A tube of S235 steel, 40 mm across, reaches forward from the machine's column and carries the needle's shaft. This part holds the tube on the column, square to it.

The tube's rear end is a 38 mm spigot behind a shoulder, and we'll cut the shoulder's place to suit you. The spigot passes through a 42 mm hole in the column. Around it are four 12 mm holes on a 66 mm circle, at 45° to the vertical, with M8 threads in a plate behind them. At assembly the tube is shifted by up to 2 mm in any direction to set the needle, then clamped. The flat face that you bear on ends 51.5 mm below the axis.

The worst load comes when the cord snaps: 110 N across the tube, 263 mm in front of the column, or 29 N m. The place is wet and wiped daily. We build 300 machines a year, with one in each.

Tube and column meet in a bolted ring, 88 mm across, cut by laser from 7.94 mm S235 plate together with its four 9 mm holes. A lathe then bores it to 38.1 mm and rounds the front rim by 2 mm.

The ring slides onto the spigot up to the shoulder, which squares it for welding. The weld goes on the front only, because the rear must lie flat on the column. Between the tube and the 14 mm screw heads there are 6 mm for it.

The heads reach 40 mm from the axis, inside the rounded rim. Shifted by 2 mm, the ring still covers the column's 12 mm holes by 3 mm, and stays on the flat face.

With one screw taking the pull, 29 N m / 0.066 m is 440 N. It acts 13 mm outside the tube. A strip only as wide as the screw head would see 440 × 13 / 147 mm³ = 39 MPa. Ring and tube are powder coated together after welding.

The part in CadQuery (millimetres):

```python
"""Tube flange."""

import cadquery as cq

T8 = 7.94
CLEAR = {3: 3.4, 4: 4.5, 5: 5.5, 6: 6.6, 8: 9}
TUBE_SPIGOT_D = 38
FLANGE_D = 88

result = (
    cq.Workplane("XY")
    .circle(FLANGE_D / 2)
    .extrude(T8)
    .faces(">Z")
    .edges()
    .fillet(2)
    .cut(cq.Workplane("XY").circle(TUBE_SPIGOT_D / 2 + 0.05).extrude(T8))
    .cut(cq.Workplane("XY").polarArray(33, 45, 360, 4).circle(CLEAR[8] / 2).extrude(T8))
)
```
